This plate joins a robot's elbow casing, behind it, to the forearm's gear case in front. It carries three motors on its rear. Datum: the forearm's axis on the rear face. With the forearm level, x points up, y away from the robot's lower arm and z forward.

- Motors: 90 mm square, 80 mm pilot 3 mm long, four M6 on 100 mm, at (-42.0, 72.7), (-56.4, -20.5) and (52.0, 30.0). Each arrives with a 63 mm pinion on its shaft, for gears in the case; peak 16 Nm.
- A ball bearing, 26 × 8 mm, on the axis, 6 to 14 mm ahead of the rear face.
- Eight M10 screws pass through from case to casing: (-109, -75), (-103, 45), (-103, 118), (20, 118), (96, 118), (109, 54), (109, -10), (0, -78).
- Two 8 mm dowels align all three: (-103, 82) and (58, 105).

The joint carries up to 2,940 Nm of bending. The front is a grease room, the rear is dry: an O-ring in each motor's flange, 85 mm in mean diameter, seals on the plate's rear face, and flange sealant shuts the joint with the gear case. 400 a year; weight counts on a moving arm.

What matters here is position: three gear meshes and a shaft bearing all depend on this plate. I mill it from 20 mm 6061 plate, both faces, to a finished 16 mm, and cut the motor pilots and dowel holes in one holding. For the bearing's seat the plate is turned over and placed on pins in those dowel holes.

Each motor has an 80 mm pilot seat from behind, 4 mm deep, and a 66 mm opening from the front that meets it. The 63 mm pinion passes with 1.5 mm all round, so motors go in and out with their pinions on. Between the two closest pilots 14 mm of metal remain.

The bearing's seat is 10 mm deep from the front. A 22 mm relief behind it keeps the inner ring free, and the wall stays closed toward the dry side. The motor screws' threads are blind for the same reason.

The plate is clamped between its neighbours, so the bending passes through it as pressure and screw tension. The outline follows the screws and leaves out the corner that has none. Edges are broken. Only the outer rim is painted: both faces, the seats and the holes stay bare, as paint would spoil the fits and creep under the screws' load.

CAD program (CadQuery, mm):

```python
"""Motor plate. Z runs forward along the forearm's axis; the rear face, the brief's datum, is at Z = 84 and the front at Z = 100."""

import math
import cadquery as cq

CLEAR = {3: 3.4, 4: 4.5, 5: 5.5, 6: 6.6, 8: 9, 10: 11, 12: 13.5, 16: 17.5, 20: 24}


def polar(r, angle, centre=(0, 0)):
    return centre[0] + r * math.cos(math.radians(angle)), centre[1] + r * math.sin(math.radians(angle))


def ring(r, count, first=0, centre=(0, 0)):
    return [polar(r, first + 360 * k / count, centre) for k in range(count)]


MOTOR_PILOT = 80
MOTOR_BOLT_CIRCLE = 100
WRIST_MODULE = 1.5
WRIST_PINION_Z = 40
J4_WHEEL_Z = 72
SHAFT_WHEEL_Z = 40
J4_MOTOR_AT = polar(WRIST_MODULE * (WRIST_PINION_Z + J4_WHEEL_Z) / 2, 120)
J5_MOTOR_AT = polar(WRIST_MODULE * (WRIST_PINION_Z + SHAFT_WHEEL_Z) / 2, 200)
J6_MOTOR_AT = polar(WRIST_MODULE * (WRIST_PINION_Z + SHAFT_WHEEL_Z) / 2, 30)
WRIST_MOTORS_AT = [J4_MOTOR_AT, J5_MOTOR_AT, J6_MOTOR_AT]
PLATE_Z = 84
PLATE_T = 16
PLATE_BOLTS = [(-109, -75), (-103, 45), (-103, 118), (20, 118), (96, 118), (109, 54), (109, -10)]  # across the forearm: up, and away from the arm
RIB_BOLT, PLATE_TOP = (0, -78), 119  # the eighth screw, and the plate's upper edge
PLATE_DOWELS = [(-103, 82), (58, 105)]
CASE_Z = PLATE_Z + PLATE_T
PLATE_OUTLINE = [(-121, -88), (34, -88), (34, -22), (PLATE_TOP, -22), (PLATE_TOP, 131), (-121, 131)]

rear = cq.Workplane("XY", origin=(0, 0, PLATE_Z))
front = cq.Workplane("XY", origin=(0, 0, CASE_Z))
hollow = cq.Vector(34, -22, PLATE_Z + PLATE_T / 2)  # the outline's inner corner

plate = (
    cq.Workplane("XY", origin=(0, 0, PLATE_Z))
    .polyline(PLATE_OUTLINE)
    .close()
    .extrude(PLATE_T)
    .edges("|Z")
    .filter(lambda e: (e.Center() - hollow).Length > 1)
    .fillet(10)
    .edges(cq.selectors.NearestToPointSelector(hollow.toTuple()))
    .fillet(12)
)

# bearing, with its lead-in and relief
plate = (
    plate.copyWorkplane(front)
    .circle(26 / 2)
    .cutBlind(-10)
    .faces(">Z")
    .edges(cq.selectors.RadiusNthSelector(-1))
    .chamfer(0.5)
    .copyWorkplane(front)
    .circle(22 / 2)
    .cutBlind(-11)
)

# motor pilots, with their lead-ins, and pinions
plate = (
    plate.copyWorkplane(rear)
    .pushPoints(WRIST_MOTORS_AT)
    .circle(MOTOR_PILOT / 2)
    .cutBlind(4)
    .faces("<Z")
    .edges(cq.selectors.RadiusNthSelector(-1))
    .chamfer(0.5)
    .copyWorkplane(front)
    .pushPoints(WRIST_MOTORS_AT)
    .circle(66 / 2)
    .cutBlind(-(PLATE_T - 3))
)

# screws and dowels
plate = (
    plate.copyWorkplane(front)
    .pushPoints([*PLATE_BOLTS, RIB_BOLT])
    .hole(CLEAR[10])
    .copyWorkplane(front)
    .pushPoints(PLATE_DOWELS)
    .hole(8)
)

# motors: M6, 11.5 deep, with the tap drill's end beyond the thread
tapped = (
    cq.Workplane("XZ")
    .polyline([(0, 0), (3, 0), (3, 11.5), (2.5, 11.5), (2.5, 13.5), (0, 15)])
    .close()
    .revolve(360, (0, 0), (0, 1))
)
for at in WRIST_MOTORS_AT:
    for x, y in ring(MOTOR_BOLT_CIRCLE / 2, 4, 45, at):
        plate = plate.cut(tapped.translate((x, y, PLATE_Z)))

result = plate
```
